In the top tank of a generator's radiator, hot coolant enters through the front wall and must go down through a divider to the core without stirring the still water above it; we need the part that leads it there, 400 a year. Measured from the line where the tank's inner front wall meets the divider's upper face, level with the inlet's centre, the inlet is a 58 mm hole 42 mm up, the divider's opening is 104 mm wide and runs from 7 to 63 mm behind the wall, the tank's roof is 97 mm up, and a 60 mm filler neck, with its axis 100 mm to one side and 65 mm behind the wall, reaches down to 62 mm. Wall and divider are aluminium, 5 and 3 mm thick, and the part stands in coolant for good, with the same pressure on both sides.

The stream has to turn from the wall into the floor, so the part is a box that is open on just those two sides. It is cut from 2 mm aluminium sheet and folded on three sides: it can be welded to wall and divider, and with equal pressure inside and out the sheet carries almost nothing. It stays bare.

- **Width 120 mm:** the side walls stand 6 mm clear of the divider's opening, and 10 mm remains to the filler neck.
- **Depth 70 mm:** the rear wall stands 5 mm behind the opening.
- **Height 82 mm:** the roof inside is 9 mm above the inlet's upper edge, and 15 mm stays free under the tank's roof.

Inside, the plan is 68 x 116 = 7,890 mm², three times the inlet's 2,640 mm², so the hood does not throttle the flow. The bends end in 5 mm reliefs, and the walls meet at the rear corners with 0.4 mm gaps, narrow enough to close with weld. The reliefs leave a hole about 5 mm wide in both upper rear corners, through which hot coolant would spurt into the still water. So these two holes are filled with weld as well, over a copper block held inside the corner, before the hood goes into the tank.

CAD program (build123d, mm):

```python
"""Inlet hood. Leads the hot stream from the inlet down through the divider; x = 0 on the tank's wall"""

import math
from build123d import *

SIDES = NEAR, FAR = -1, 1
Z = Vector(0, 0, 1)
CUT = Mode.SUBTRACT
T, CORNER_GAP = 2, 0.3  # the usual sheet
INLET_HOOD = (70, 120, 82)


def spot(axis, u, v, w):
    """The point at w along an axis; u and v are the other two of x, y, z in their order."""
    return Vector({"X": (w, u, v), "Y": (u, w, v), "Z": (u, v, w)}[axis])


def across(axis, w):
    return {"X": Plane.YZ.offset(w), "Y": Plane.XZ.offset(-w), "Z": Plane.XY.offset(w)}[axis]


def route(points, radii, closed=False):
    """Straight lines through the points, each corner rounded by its radius."""
    points, stops = [Vector(p) for p in points], []
    for k, (p, r) in enumerate(zip(points, radii)):
        if not r or not closed and k in (0, len(points) - 1):
            stops.append([p])
            continue
        a, b = (points[k - 1] - p).normalized(), (points[(k + 1) % len(points)] - p).normalized()
        half = math.radians(a.get_angle(b)) / 2
        stops.append([p + a * (r / math.tan(half)), p + (a + b).normalized() * (r / math.sin(half) - r), p + b * (r / math.tan(half))])
    edges = []
    for here, onward in zip(stops, stops[1:] + stops[:1] * closed):
        if len(here) == 3:
            edges.append(Edge.make_three_point_arc(*here))
        if (onward[0] - here[-1]).length > 1e-6:
            edges.append(Edge.make_line(here[-1], onward[0]))
    return Wire(edges)


def outline(*points):
    """A sketch through (u, v) or (u, v, corner radius)."""
    return Face(route([p[:2] for p in points], [p[2] if len(p) > 2 else 0 for p in points], closed=True))


def rect(w, h, r=0, at=(0, 0)):
    return outline(*[(at[0] + a * w / 2, at[1] + b * h / 2, r) for a, b in ((-1, -1), (1, -1), (1, 1), (-1, 1))])


def pad(sketches, axis, start, end, mode=Mode.ADD, at=Location()):
    """Extrudes sketches along an axis."""
    sketches = sketches if isinstance(sketches, list) else [sketches]
    place = at * across(axis, start).location
    way = (at * Pos(spot(axis, 0, 0, end - start))).position - at.position
    add([Solid.extrude(place * s, way) for s in sketches], mode=mode)


def strip(points, t):
    """The section of a folded sheet: the points lie on one face, the metal on their right; bends have radius t inside."""
    points = [Vector(p) for p in points]
    normals = [(b - a).normalized().cross(Z) for a, b in zip(points, points[1:])]
    face, back = [], []
    for p, m, n in zip(points, normals[:1] + normals, normals + normals[-1:]):
        q, turn = p + (m + n) * (t / (1 + m.dot(n))), m.cross(n).Z
        radii = (0, 0) if abs(turn) < 1e-9 else (2 * t, t) if turn < 0 else (t, 2 * t)
        face.append((p.X, p.Y, radii[0]))
        back.append((q.X, q.Y, radii[1]))
    return outline(*face, *back[::-1])


def flange(a, b, into, up, legs, t=T, reliefs=(True, True), closed=False):
    """Folds the edge a-b of a plate's outer face toward up. legs: the outer face's corners, as (into, up). closed: past its reliefs the first leg widens again and shuts a box's corner."""
    a, b, relief = Vector(a), Vector(b), 2.5 * t
    along = (b - a).normalized()
    first, last = a + along * relief * reliefs[0], b - along * relief * reliefs[1]
    carried = lambda sketch, p, q: Solid.extrude(Plane(p, x_dir=into, z_dir=into.cross(up)) * sketch, q - p)
    folded = [carried(strip([(relief, 0), (0, 0), *legs], t), first, last)]
    if closed:
        top = legs[0][1] - relief * (len(legs) > 1)
        wing = rect(t, top - relief, at=(t / 2, (top + relief) / 2))
        folded += [carried(wing, p, end - along * s * (t + CORNER_GAP)) for p, end, s, relieved in zip((first, last), (a, b), SIDES, reliefs) if relieved]
    add(carried(rect(relief, t, at=(relief / 2, t / 2)), a, b), mode=CUT)
    add(folded)


def tray(axis, w, way, u0, u1, v0, v1, left=None, right=None, low=None, high=None, t=T):
    """A sheet with its outer face at w, and the edges that have legs folded the given way along the axis."""
    pad(rect(u1 - u0, v1 - v0, at=((u0 + u1) / 2, (v0 + v1) / 2)), axis, w, w + way * t)
    edges = ((left, (u0, v0), (u0, v1), (1, 0)), (right, (u1, v0), (u1, v1), (-1, 0)), (low, (u0, v0), (u1, v0), (0, 1)), (high, (u0, v1), (u1, v1), (0, -1)))
    for legs, a, b, into in edges:
        if legs:
            beside = (low, high) if into[0] else (left, right)
            flange(spot(axis, *a, w), spot(axis, *b, w), spot(axis, *into, 0), spot(axis, 0, 0, way), legs, t, [bool(e) for e in beside], closed=True)


deep, wide, high = INLET_HOOD
with BuildPart() as hood:
    tray("Z", high, -1, 0, deep, -wide / 2, wide / 2, None, *[[(0, high)]] * 3)  # the gaps and the reliefs' holes at the rear corners are filled with weld

result = hood.part
```
